The last joint of a robot turns a tool disc. After a motor change the fitter must see where its zero is. The disc has a mark; this part is the fixed pointer beside it.

Axial positions count forward from the fixing screws.

- Fixing: a flat pad 102.5 mm from the joint's axis, with two M4 threads 58 mm apart, 7 mm deep. The pad reaches from −14 to 9 mm.
- In between, from 9 to 22 mm, lies a gear unit's flange of 102 mm radius, and its screw heads reach 30 mm.
- The disc, 100 mm in radius, begins at 42 mm. Its mark is a 6 mm hole in the rim, centred at 54 mm.
- The disc must turn freely past the pointer.
- No load but a careless hand. Damp air.
- 500 a year.

The pad already stands just above everything the pointer has to cross, so a flat plate will do. It clears the gear unit's flange by 0.5 mm and the disc by 2.5 mm, with no bend to get wrong. I cut it by laser from 1.5 mm aluminium 5052, which needs no paint. Paint would blur the notch.

The foot is 70 mm wide to hold both screws. The plate then tapers to a tongue 30 mm wide, which ends at 44 mm, 2 mm over the disc's edge. A notch 6 mm wide and 7 mm deep in its end has the same width as the hole in the disc, so the eye compares two equal gaps side by side. An error of 0.5 mm at this radius is about 0.3°.

Two 3 mm holes flank the notch. The fixing holes are 4.5 mm, for M4 button heads.

The part in FreeCAD (millimetres):

```python
"""Zero plate.

X runs forward along the joint's axis, with the fixing screws at x = 134; y and z count from that axis, and the plate lies on the pad at y = 102.5.
"""

import math
import FreeCAD as App
import Part
from FreeCAD import Vector

CLEARANCE = {3: 3.4, 4: 4.5, 5: 5.5, 6: 6.6, 8: 9, 10: 11, 12: 13.5, 16: 17.5, 24: 25}


def corners(points, level):
    """An outline through corners (x, z) or (x, z, radius): for each, where its arc starts, passes and ends."""
    path = []
    for before, here, after in zip(points[-1:] + points[:-1], points, points[1:] + points[:1]):
        p = Vector(here[0], level, here[1])
        if len(here) == 2:
            path.append((p, None, p))
            continue
        a = (Vector(before[0], level, before[1]) - p).normalize()
        b = (Vector(after[0], level, after[1]) - p).normalize()
        half = a.getAngle(b) / 2
        leg = here[2] / math.tan(half)
        middle = p + (a + b).normalize() * (here[2] * (1 / math.sin(half) - 1))
        path.append((p + a * leg, middle, p + b * leg))
    return path


def sketch(path):
    lines = []
    for (start, middle, end), (following, _, _) in zip(path, path[1:] + path[:1]):
        if middle is not None:
            lines.append(Part.Arc(start, middle, end).toShape())
        if (following - end).Length > 1e-6:
            lines.append(Part.LineSegment(end, following).toShape())
    return Part.Face(Part.Wire(lines))


level = 102.5
thickness = 1.5
ZERO_PLATE_THREADS = [(134, -29), (134, 29)]
ZERO_PLATE_HALF = [(128, 35, 3), (142, 35, 3), (163, 15, 3), (178, 15, 1), (178, 3), (171, 3, 2)]
outline = ZERO_PLATE_HALF + [(x, -z, *radius) for x, z, *radius in ZERO_PLATE_HALF[::-1]]

plate = sketch(corners(outline, level)).extrude(Vector(0, thickness, 0))

holes = []
for d, places in ((CLEARANCE[4], ZERO_PLATE_THREADS), (3, [(173, -9), (173, 9)])):
    for x, z in places:
        holes.append(Part.makeCylinder(d / 2, thickness + 2, Vector(x, level - 1, z), Vector(0, 1, 0)))

result = plate.cut(holes)
Part.show(result)
```
